- Compound gear for the fastest free shaft of a micro servo. It takes drive from the motor and passes it on at a lower level.
- Datum: the deck, Z 0. It turns on a fixed Ø0.5 steel pin between the deck and a stop at Z 1.8.
- Driver: nylon, 9 teeth, module 0.15, shift +0.3, centre distance 2.175. Its flange tops out at Z 0.75, its teeth at Z 1.95. Ratio 20:9.
- Driven wheel: nylon, 30 teeth, module 0.15, shift −0.3, centre distance 2.925, face from Z 0.15 to 0.75. Ratio 30:9.
- Pressure angle 20° throughout.
- Up to 15,750 rpm, greased; 0.28 mN·m at stall, both directions.
- 300,000 a year.

Both partners are nylon and both meshes run fast, so this gear is acetal: unlike plastics wear less on each other. Loads are small. The pinion's tooth carries 0.28 / 0.675 = 0.41 N, which bends it with about 13 MPa.

The driver's flange fills the space up to Z 0.75, while the driven wheel lies below that height. The gear therefore hangs pinion down: a 20-tooth wheel, 0.7 thick, on top, and a 9-tooth pinion below it. The wheel clears the flange by 0.25.

Overall height is 1.7, leaving 0.1 of end play. A plain hub, 0.1 high and smaller than the tooth roots, rubs on the deck in place of the teeth. The bore is Ø0.52.

Wheel and pinion are moulded as one piece, so they cannot slip on each other. The gate sits in a well 0.2 deep in the wheel's open face, where its scar touches nothing.

The model, in FreeCAD:

```python
"""First gear, drawn upside down: Z 0 here is the wheel's open face, which lies 1.7 above the deck in the servo, and the pinion points up."""

import math
import FreeCAD as App
import Part
from FreeCAD import Vector


def polar(radius, angle):
    return Vector(radius * math.cos(math.radians(angle)), radius * math.sin(math.radians(angle)), 0)


LEAD_IN = 0.1  # chamfer at bores and spigots
PLAY = 0.02
GAP = 0.05
MESHES = [(0.15, 9, 20), (0.15, 9, 30), (0.15, 10, 30), (0.15, 11, 29), (0.2, 9, 21)]
PRESSURE_ANGLE, SHIFT = 20, 0.3  # the pinions' profile shift; the wheels take its negative
PINION_ADDENDUM, WHEEL_ADDENDUM, TIP_CLEARANCE, ROOT_RISE, BACKLASH = 1.0, 1.05, 0.2, 0.75, 0.1  # in modules
WHEEL_T = [0.7, 0.6, 0.7, 1.5, 2.15]
GEAR_GAP = 0.25
HUB_H = 0.1
SEAT_H = 0.15
WELL_D, WELL_DEPTH, WELL_R = 0.5, 0.2, [0.8, 1.3, 1.35, 1.3, 1.2]  # a well in each wheel's face sinks the gate's scar
DECK_Z = -1.8
LEVELS = [DECK_Z + SEAT_H + sum(WHEEL_T[1:k + 1]) + k * GEAR_GAP for k in range(4)]
WHEEL_Z = [LEVELS[1], *LEVELS]
WHEEL_TOP_Z = [z + t for z, t in zip(WHEEL_Z, WHEEL_T)]
WASHER_T = 0.1
GEAR_H = [WHEEL_TOP_Z[0] - DECK_Z, WHEEL_Z[3] - WHEEL_Z[1], WHEEL_Z[4] - WASHER_T - WHEEL_Z[2], WHEEL_TOP_Z[4] + HUB_H - WHEEL_Z[3]]
PIN_D = 0.5


def gear_outline(module, teeth, shift, addendum, dedendum):
    """Involute teeth with round roots, the first on +X; each flank is two arcs through five points of the involute."""
    alpha = math.radians(PRESSURE_ANGLE)
    pitch_r = module * teeth / 2
    base_r, tip_r, root_r = pitch_r * math.cos(alpha), pitch_r + module * (addendum + shift), pitch_r - module * (dedendum - shift)
    thickness = module * (math.pi / 2 + 2 * shift * math.tan(alpha) - BACKLASH / 2)
    foot_r = root_r + module * ROOT_RISE
    start_r = max(base_r, foot_r)
    radii = [foot_r, *(start_r + share * (tip_r - start_r) for share in (0, 0.12, 0.33, 0.65, 1))]

    def half_angle(r):
        roll = math.acos(min(1, base_r / r))
        return math.degrees(thickness / (2 * pitch_r) + math.tan(alpha) - alpha - math.tan(roll) + roll)

    def flank(centre, side):
        return [polar(r, centre + side * half_angle(r)) for r in radii]

    edges = []
    for k in range(teeth):
        centre, following = 360 * k / teeth, 360 * (k + 1) / teeth
        rising, falling = flank(centre, -1), flank(centre, 1)
        if foot_r < base_r:
            edges.append(Part.LineSegment(rising[0], rising[1]).toShape())
        edges.append(Part.Arc(rising[1], rising[2], rising[3]).toShape())
        edges.append(Part.Arc(rising[3], rising[4], rising[5]).toShape())
        edges.append(Part.LineSegment(rising[5], falling[5]).toShape())
        edges.append(Part.Arc(falling[5], falling[4], falling[3]).toShape())
        edges.append(Part.Arc(falling[3], falling[2], falling[1]).toShape())
        if foot_r < base_r:
            edges.append(Part.LineSegment(falling[1], falling[0]).toShape())
        edges.append(Part.Arc(falling[0], polar(root_r, (centre + following) / 2), flank(following, -1)[0]).toShape())
    return Part.Face(Part.Wire(edges))


def pinion_outline(mesh):
    module, teeth, _ = MESHES[mesh]
    return gear_outline(module, teeth, SHIFT, PINION_ADDENDUM, WHEEL_ADDENDUM + TIP_CLEARANCE)


def wheel_outline(mesh):
    module, _, teeth = MESHES[mesh]
    return gear_outline(module, teeth, -SHIFT, WHEEL_ADDENDUM, PINION_ADDENDUM + TIP_CLEARANCE)


stage = 0
shaft_d = PIN_D

module, teeth, _ = MESHES[stage + 1]
root_r = module * (teeth / 2 + SHIFT - WHEEL_ADDENDUM - TIP_CLEARANCE)
bore_r = (shaft_d + PLAY) / 2

gear = wheel_outline(stage).extrude(Vector(0, 0, WHEEL_T[stage]))
gear = gear.fuse(pinion_outline(stage + 1).extrude(Vector(0, 0, GEAR_H[stage] - HUB_H))).removeSplitter()
gear = gear.fuse(Part.makeCylinder(root_r - GAP, GEAR_H[stage])).removeSplitter()
gear = gear.cut(Part.makeCone(WELL_D / 2 + GAP, WELL_D / 2, WELL_DEPTH, Vector(WELL_R[stage], 0, 0)))
gear = gear.cut(Part.makeCylinder(bore_r, GEAR_H[stage] + 2, Vector(0, 0, -1)))
gear = gear.cut(Part.makeCone(bore_r + LEAD_IN, bore_r, LEAD_IN))
gear = gear.cut(Part.makeCone(bore_r, bore_r + LEAD_IN / 2, LEAD_IN / 2, Vector(0, 0, GEAR_H[stage] - LEAD_IN / 2)))

result = gear.removeSplitter()
Part.show(result)
```
